Last gear of the drive in a floor robot; it also serves as the wheel's axle. Zero is the gear-side face of the ball bearing, minus toward the wheel.

- Bearing: bore 8 mm, from −5 to 0.
- Driven by a greased acetal pinion: module 0.8, 12 teeth shifted out by 0.35 module, 20°, from 0.6 to 5.4 mm, centre distance 22.4 mm. Reduction 44:12.
- The pinion's own wheel turns between 5.4 and 9.2 mm and comes within 7 mm of our axis.
- The case cover has a plain 6.25 mm bore from 8 to 12 mm.
- The road wheel has a socket with flats 6.7 mm apart at −14.5 mm, widening to 6.85 mm at −8.3 mm, then a round 8 mm bore up to the bearing. A 2.9 mm tapping screw holds it and reaches 7.5 mm into our part.
- Torque 0.12 N m, peak 0.4; 87 rpm; 15 N on the wheel at −11 mm.
- 120,000 a year.

Gear and axle are one moulding, so there is no joint between them to slip. PA6 runs well against the acetal pinion, since unlike plastics wear each other less.

The 44 teeth are 4.4 mm wide and shifted in by 0.35 module to suit the pinion. Peak load on them is 0.4 N m / 17.6 mm = 23 N. A 1.6 mm web carries the rim and keeps the section thin, so it shrinks evenly.

The hub is 8 mm in the bearing, with a 10 mm shoulder against its inner ring. A 6 mm journal steadies the far end in the cover. Toward the wheel, two flats 6.6 mm apart carry the torque. Taken as a 6.6 mm round with its 2.3 mm pilot hole, that section sees about 7 MPa of torsion at peak. The flats have about 0.1 mm of play, so the wheel slides on by hand and the screw only holds it in place. The hub is cored from both ends, which avoids a thick middle that would sink.

The model, in CadQuery:

```python
"""Output gear. Its hub runs in the ball bearing and drives the wheel by two flats; z is the distance from the robot's middle, and the brief's zero lies at z = 123."""

from math import acos, cos, degrees, pi, radians, sin, tan
import cadquery as cq


def polar(radius, angle):
    return radius * cos(radians(angle)), radius * sin(radians(angle))


DRAFT = 0.6
PILOT = 2.3  # for a 2.9 tapping screw
WHEEL_STAGES = (0.5, 11, 42), (0.6, 12, 50), (0.8, 12, 44)  # module, pinion, wheel
ARM_X, ARM_COVER_X, GEAR_X = 121, 133, (123.6, 132.2)


def teeth(module, count, z):
    """The outline of a 20 degree involute wheel with one tooth on +x, shifted in by 0.35 module."""
    shift, pressure, pitch = -0.35, radians(20), module * count / 2
    base, tip, root = pitch * cos(pressure), pitch + module * (shift + 1), pitch + module * (shift - 1.25)
    involute = lambda a: tan(a) - a
    half = lambda r: degrees((pi / 2 + 2 * shift * tan(pressure) - 0.09) / count + involute(pressure) - involute(acos(min(base / r, 1))))
    middle, step = (base + tip) / 2, 360 / count
    wire = cq.Workplane("XY", origin=(0, 0, z)).moveTo(*polar(root, half(base) - step))
    for k in range(count):
        a = k * step
        wire = (
            wire.lineTo(*polar(root, a - half(base)))
            .lineTo(*polar(base, a - half(base)))
            .threePointArc(polar(middle, a - half(middle)), polar(tip, a - half(tip)))
            .lineTo(*polar(tip, a + half(tip)))
            .threePointArc(polar(middle, a + half(middle)), polar(base, a + half(base)))
            .lineTo(*polar(root, a + half(base)))
        )
    return wire.close()


def revolved(*profile):
    """A profile of (r, z) corners turned about the z axis."""
    return cq.Workplane("XZ").polyline(profile).close().revolve(360, (0, 0, 0), (0, 1, 0))


def gear_wheel(stage, face, hub, z=0):
    """A toothed rim on a thin web, round a hub of this radius."""
    module, _, count = stage
    rim = module * (count / 2 - 1.6) - 1.4
    depth = face - 1.6
    slope = depth * tan(radians(3))
    recess = revolved((hub, z), (rim, z), (rim - slope, z + depth), (hub + slope, z + depth))
    return teeth(module, count, z).extrude(face).cut(recess)


HUB_END = 108.5
HUB_FLATS = 6.6

gear = gear_wheel(WHEEL_STAGES[2], 4.4, 5, GEAR_X[0])

hub = revolved(
    (0, HUB_END), (3.55, HUB_END), (3.82, HUB_END + 0.3), (3.95, ARM_X - 3.2), (4, ARM_X - 3), (4, ARM_X + 2), (5, ARM_X + 2), (5, GEAR_X[0] + 1),
    (4.3, GEAR_X[0] + 1), (4.2, ARM_COVER_X - 2.25), (3, ARM_COVER_X - 2.25), (3, ARM_COVER_X + 1.5), (2.7, ARM_COVER_X + 1.8), (0, ARM_COVER_X + 1.8),
)

# The two flats that drive the wheel
flat_depth = 5 - HUB_FLATS / 2
flat_y = (5 + HUB_FLATS / 2) / 2
flats = (
    cq.Workplane("XY", origin=(0, 0, HUB_END))
    .pushPoints([(0, -flat_y), (0, flat_y)])
    .rect(10, flat_depth)
    .extrude(6.4, taper=DRAFT)
)

# Cored hole for the tapping screw, with its size at half depth, and the wider bore above it
flare = (ARM_X - HUB_END) / 2 * tan(radians(0.8))
top = ARM_COVER_X + 1.8
bore = revolved(
    (0, HUB_END),
    (PILOT / 2 + flare + 0.2, HUB_END),
    (PILOT / 2 + flare, HUB_END + 0.2),
    (PILOT / 2 - flare, ARM_X),
    (1.8 - (top - ARM_X) * tan(radians(DRAFT)), ARM_X),
    (1.8, top),
    (0, top),
)

result = gear.union(hub).cut(flats).cut(bore)
```
